A lift cylinder presses down with 47 kN on a 25 mm steel foot plate that is welded to the back of a mast rail. The cylinder's axis is 60 mm behind the rail, and the plate alone would bend there. Stiffen the joint.

Use the cylinder's axis and the foot plate's top as datum. The cylinder is 70 mm thick. The rail's back face lies 60 mm forward and spans 15 to 75 mm outward of the axis. It rises well over a metre. A cross wall stands 45 mm behind the axis. The mast is bolted to it and must come off again. The foot plate and the rail meet in a fillet weld.

There is one such joint on each side of the truck, and we build 150 trucks a year.

The joint has to turn 47 kN × 60 mm = 2.8 kN m into the rail. Left to the foot plate, on the 60 mm of rail that it meets, that would be 450 MPa, more than S355 yields at. An upright rib does it easily: 20 mm thick and 190 mm high where it meets the rail, it bends with 23 MPa.

Its outline follows the moment, 200 mm tall at the rail and sloping to 25 mm at the back. The back edge stops 4 mm short of the cross wall, so the mast can be unbolted. A 10 mm chamfer at the lower front corner clears the weld between plate and rail.

Being 20 mm thick, it fits outside the cylinder and still lands on the rail's back. S355 welds to both neighbours, and the flat shape is simply laser-cut.

CAD program (CadQuery, mm):

```python
"""Foot gusset, drawn flat: x runs forward, with the cylinder's axis at x = 1315; y runs up from the foot plate's top; z is the thickness, which stands 43 to 63 outward of the axis."""

import cadquery as cq

CHANNEL_W = 150
SLED_WALL_Y = 1270
OUTER_Y = 1450
OUTER_BACK = OUTER_Y - CHANNEL_W / 2
TIE_T = 20

result = (
    cq.Workplane("XY")
    .polyline([(SLED_WALL_Y + 4, 0), (OUTER_BACK - 10, 0), (OUTER_BACK, 10), (OUTER_BACK, 200), (OUTER_BACK - 15, 200), (SLED_WALL_Y + 4, 25)])
    .close()
    .extrude(TIE_T)
)
```
